The robot's lower body is a bell-shaped skirt in two halves; you have the rear one. Datum: floor, and the axle's middle, x rearward.

The halves meet at x 10. There the outside is 211 mm from the centre at z 360, 142 mm at z 495 and 107 mm at z 650. The front half brings a lip 5 mm long and 1.4 mm thick, flush with its inner face, which must be held in line.

Below, a base ring ends at z 320, with lips inside your hem up to z 326. Above, the torso shell laps over you down to z 716 at the back. Brackets offer M4 nuts at y ±30: at x 168, z 400, and at x 92, z 630. Screws go in from behind.

A computer at z 542 has a fan of 11 m³/h whose warm air must get out. Knees and mops touch the skirt. 1,000 a year.

A large double-curved shell at 1,000 a year is an injection moulding. It has a 3 mm wall in flame-retardant ABS, because it surrounds the electronics, and it is painted. Its outline is widest at the seam, so it leaves the tool rearwards.

At the seam the wall is thinned from inside to 1.4 mm over 5.5 mm, which takes the front half's lip with 0.2 mm to spare. Four ribs on each side hold the lip in this rebate, so a knee cannot open a step between the halves.

The hem ends at z 322, 2 mm above the ring. The top edge is at z 727 by the seam and falls 3° towards the back, where the torso still hides it.

Four wells 11 mm across sink the M4 heads to the brackets. Seven slots, 70 mm wide and at least 3 mm high, centre on z 545. Their 1,470 mm² pass the fan's full flow at about 2 m/s.

The part in build123d (millimetres):

```python
"""Skirt rear."""

import math
from functools import cache
from build123d import *

WALL = 3
DRAFT = math.tan(math.radians(1.5))
SHUT_OFF = math.tan(math.radians(3))  # edges along which the cavity shuts on the core
BOSS_D, PILOT_D = 7, 2.8  # for 3.5 tapping screws
WELL_D = 11  # screw wells
CLEAR = {2: 2.4, 2.5: 2.9, 3: 3.4, 3.5: 3.9, 4: 4.5, 5: 5.5, 6: 6.6}  # ISO 273 medium
CORNER_EYE_TURN = 33
SEAM_X = 10
BODY_ROWS = [
    (300, -300, 280, 264, 2.2, 2.3),
    (360, -243, 229, 216, 2.2, 2.3),
    (425, -192, 184, 178, 2.25, 2.3),
    (495, -156, 151, 146, 2.3, 2.35),
    (570, -131, 130, 124, 2.4, 2.4),
    (650, -115, 118, 111, 2.5, 2.5),
    (735, -107, 112, 105, 2.6, 2.5),
    (820, -106, 114, 105, 2.6, 2.5),
    (905, -108, 123, 108, 2.5, 2.5),
    (990, -117, 139, 112, 2.4, 2.6),
    (1080, -137, 163, 118, 2.2, 3.0),
]
HEM_Z, HEM_FLAT = 322, 9  # the second figure flattens the front half's hem and leaves this half alone
SKIRT_INSET, SKIRT_TOP = 4, 727  # the torso laps over the skirt, which is highest at its seam
LIP_L, LIP_T, LIP_GAP, SEAM_RIB_Z = 5, 1.4, 0.2, (345, 440, 540, 660)  # the skirt's lapped seam
TONGUE = [(-68, 405, 42), (68, 405, 42), (88, 747, 0), (-88, 747, 0)]  # a tongue of the torso shell that lies over the front half: y, z, corner radius
TONGUE_SINK = (3.5, 540)
TONGUE_SCREWS, TONGUE_SEAT_X, TONGUE_BED = [(-28, 440), (28, 440)], -166, 4  # y, z; the skirt sinks by so much behind the tongue
BRACKET_Z = {"Skirt foot": 400, "Skirt top": 630, "Waist": 737, "Chest": 885}
BRACKET_X = {"Skirt foot": (-172, 168), "Skirt top": (-84, 92), "Waist": (-74, 88), "Chest": (-72, 94)}
SHELL_BOSS_Y, SHELL_WELL_Y = 57, 30
SIDES = (-1, 1)
FRONT, REAR = -1, 1


def sin(degrees):
    return math.sin(math.radians(degrees))


def cos(degrees):
    return math.cos(math.radians(degrees))


def tan(degrees):
    return math.tan(math.radians(degrees))


def oblong(u0, u1, v0, v1, r=0):
    return [(u0, v0, r), (u1, v0, r), (u1, v1, r), (u0, v1, r)]


def corners_of(outline):
    """Each corner (u, v, radius) of an outline with the directions of the sides that meet there."""
    points = [Vector(p[0], p[1]) for p in outline]
    for k, p in enumerate(points):
        yield p, (p - points[k - 1]).normalized(), (points[(k + 1) % len(points)] - p).normalized(), (*outline[k], 0)[2]


def rounded(outline):
    """The face inside an outline, its corners rounded."""
    arcs, edges = [], []
    for p, a, b, r in corners_of(outline):
        half = a.get_angle(b) / 2
        arcs.append((p - a * r * tan(half), p + (b - a).normalized() * r * (1 / cos(half) - 1), p + b * r * tan(half)) if r else (p,))
    for arc, following in zip(arcs, arcs[1:] + arcs[:1]):
        if len(arc) > 1:
            edges.append(Edge.make_three_point_arc(*arc))
        if (following[0] - arc[-1]).length > 1e-5:
            edges.append(Edge.make_line(arc[-1], following[0]))
    return Face(Wire(edges))


def grown(outline, by):
    """The outline with every side moved outward."""
    hand = math.copysign(1, sum(p[0] * q[1] - q[0] * p[1] for p, q in zip(outline, outline[1:] + outline[:1])))
    moved = []
    for p, a, b, r in corners_of(outline):
        q = p + Vector(a.Y + b.Y, -a.X - b.X) * hand * by / (1 + a.dot(b))
        moved.append((q.X, q.Y, r and max(r + by * hand * math.copysign(1, a.cross(b).Z), 0.6)))
    return moved


def tapered(plane, outline, *levels):
    """A drafted prism through levels (height over the plane, growth of the outline)."""
    return Solid.make_loft([plane.offset(h) * rounded(grown(outline, by)).outer_wire() for h, by in levels], ruled=True)


def prism(plane, outline, start, end):
    return Solid.extrude(plane.offset(start) * rounded(outline), plane.z_dir * (end - start))


def peg(at, way, d, length, draft=0.0):
    """A round pin from a point, d across there and widening by its draft."""
    plane = Plane(at, z_dir=way)
    return Solid.make_cone(d / 2, d / 2 + draft * length, length, plane) if draft else Solid.make_cylinder(d / 2, length, plane)


def boss(at, way, length, d=BOSS_D, pilot=PILOT_D, depth=22):
    """A screw boss with its cored pilot hole, from its seat toward the wall."""
    return peg(at, way, d, length, DRAFT / 2) - peg(at, way, pilot, depth, -DRAFT / 2.5)


def oval(ahead, half, fullness, turn):
    """The point of a full oval at an angle from its long axis."""
    r = (abs(cos(turn)) ** fullness + abs(sin(turn)) ** fullness) ** (-1 / fullness)
    return ahead * r * cos(turn), half * r * sin(turn)


def body_point(row, side, turn, past=0):
    z, front, rear, half, *fullness = row
    x, y = oval(abs((rear if side == REAR else front) - SEAM_X) + past, half, fullness[side == REAR], turn)
    point = Vector(side * (x - past), y * (1 - DRAFT * x / half))
    flat = HEM_FLAT * math.exp(-((abs(turn) - CORNER_EYE_TURN) / 13) ** 2) * max(0, (425 - z) / (425 - HEM_Z)) * (side == FRONT)
    return point - point.normalized() * flat + Vector(SEAM_X, 0, z)


def half_curve(points):
    return Edge.make_spline(points, parameters=list(range(len(points))))


def body_curve(k, side, inset, past=0):
    """Half of row k's outline, set in square to the skin."""
    row, below, above = BODY_ROWS[k], BODY_ROWS[max(k - 1, 0)], BODY_ROWS[min(k + 1, len(BODY_ROWS) - 1)]
    points = []
    for turn in range(-90, 91, 10):
        along = body_point(row, side, turn + 1) - body_point(row, side, turn - 1)
        out = Vector(0, turn / 90) if abs(turn) == 90 else Vector(along.Y, -along.X).normalized() * side
        rise = body_point(above, side, turn) - body_point(below, side, turn)
        points.append(body_point(row, side, turn, past) - out * inset * math.hypot(1, rise.dot(out) / rise.Z))
    return half_curve(points)


@cache
def body_half(side, inset, past=0, fading=0):
    """The front or rear half of skirt and torso. past: it reaches over the seam; fading: a further inset that runs out upward."""
    sink = lambda z: fading * max((TONGUE_SINK[1] - z) / (TONGUE_SINK[1] - TONGUE[0][1]), -2)
    curves = [body_curve(k, side, inset + sink(row[0]), past) for k, row in enumerate(BODY_ROWS)]
    return Solid.make_loft([Wire([c, Edge.make_line(c @ 1, c @ 0)]) for c in curves])


def shell_bosses(*levels):
    return [boss((BRACKET_X[k][0], s * SHELL_BOSS_Y, BRACKET_Z[k]), (-1, 0, 0), 45) for k in levels for s in SIDES]


def shell_wells(levels, inset):
    return [peg((BRACKET_X[k][1] + WALL - inset, s * SHELL_WELL_Y, BRACKET_Z[k]), (1, 0, 0), WELL_D + 1.6 * inset, 60, DRAFT) for k in levels for s in SIDES]


def shell_holes(levels):
    return [peg((BRACKET_X[k][1] - 1, s * SHELL_WELL_Y, BRACKET_Z[k]), (1, 0, 0), CLEAR[4], 5, DRAFT) for k in levels for s in SIDES]


def louvres(widths, z, pitch, height=3):
    """Slots through a rear shell, centred on a height."""
    rows = [z + pitch * (k - (len(widths) - 1) / 2) for k in range(len(widths))]
    return [tapered(Plane.YZ, oblong(-w / 2, w / 2, row - height / 2, row + height / 2), (100, 0), (190, 1)) for w, row in zip(widths, rows)]


SKIRT_LEVELS = ("Skirt foot", "Skirt top")


def seam_band(length):
    return prism(Plane.YZ.offset(SEAM_X), oblong(-300, 300, HEM_Z - 10, SKIRT_TOP + 10), -2, length)


def seam_ribs():
    """Ribs in the rear half that hold the front half's lip in its rebate."""
    seams = body_half(REAR, SKIRT_INSET + WALL).faces().sort_by(Axis.X)[0].edges().sort_by(SortBy.LENGTH)[-2:]
    ribs = []
    for seam in seams:
        for z in SEAM_RIB_Z:
            t = min((k / 200 for k in range(200)), key=lambda t: abs((seam @ t).Z - z))
            along = (seam % t) * math.copysign(1, (seam % t).Z * (seam @ t).Y)
            rib = tapered(Plane(seam @ t, along, (1, 0, 0)), oblong(-0.6, 0.6, -1, 3.5), (0.5, 0), (70, 0.65))
            ribs.append(rib - prism(Plane(seam @ t, (1, 0, 0), -along), [(0, 1.4), (LIP_L + 1, 0.05), (LIP_L + 1, -3), (0, -3)], -2, 2))
    return ribs


def tongue_bed(inset):
    """Front half only: it sinks behind the torso's tongue and has a well for each of the tongue's screws."""
    bed = tapered(Plane.YZ, TONGUE[:2] + [(77, 575, 20), (-77, 575, 20)], (-80, inset - 8), (-230, inset - 5)) - body_half(FRONT, SKIRT_INSET + TONGUE_BED + inset)
    return [bed, *(peg((TONGUE_SEAT_X + inset, y, z), (-1, 0, 0), WELL_D + 1.6 * inset, 22, DRAFT) for y, z in TONGUE_SCREWS)]


def skirt_top(side):
    """Two points (x, z) of the skirt's top edge, which falls away from the seam under the torso."""
    return [(SEAM_X + side * x, SKIRT_TOP - SHUT_OFF * x) for x in (-LIP_L - 1, 320)]


@cache
def skirt_outside(side):
    near, far = skirt_top(side)
    with BuildPart() as skirt:
        add(body_half(side, SKIRT_INSET))
        if side == FRONT:
            add(body_half(REAR, SKIRT_INSET + WALL - LIP_T) & seam_band(LIP_L))
            add(tongue_bed(0), mode=Mode.SUBTRACT)
            add([peg((TONGUE_SEAT_X + WALL + 1, y, z), (-1, 0, 0), CLEAR[4], 5, DRAFT) for y, z in TONGUE_SCREWS], mode=Mode.SUBTRACT)
        else:  # screw wells and the computer's air outlet
            add(shell_wells(SKIRT_LEVELS, 0) + louvres([70] * 7, 545, 9), mode=Mode.SUBTRACT)
            add(shell_holes(SKIRT_LEVELS), mode=Mode.SUBTRACT)
        add(prism(Plane.XZ, [(near[0], HEM_Z), (far[0], HEM_Z), far, near], -300, 300), mode=Mode.INTERSECT)
    return skirt.part


@cache
def skirt_room(side):
    with BuildPart() as room:
        add(body_half(side, SKIRT_INSET + WALL, past=1))
        if side == FRONT:
            rim = room.faces().sort_by(Axis.X)[-1]
            add(Solid.extrude(rim, (LIP_L, 0, 0)))
            add(shell_bosses(*SKIRT_LEVELS) + tongue_bed(WALL), mode=Mode.SUBTRACT)
        else:
            add(body_half(REAR, SKIRT_INSET + WALL - LIP_T - LIP_GAP, past=1) & seam_band(LIP_L + 0.5))
            add(shell_wells(SKIRT_LEVELS, WALL) + seam_ribs(), mode=Mode.SUBTRACT)
    return room.part


outside = skirt_outside(REAR)
room = skirt_room(REAR)

with BuildPart() as piece:
    add(outside)
    add(room, mode=Mode.SUBTRACT)

result = piece.part
```
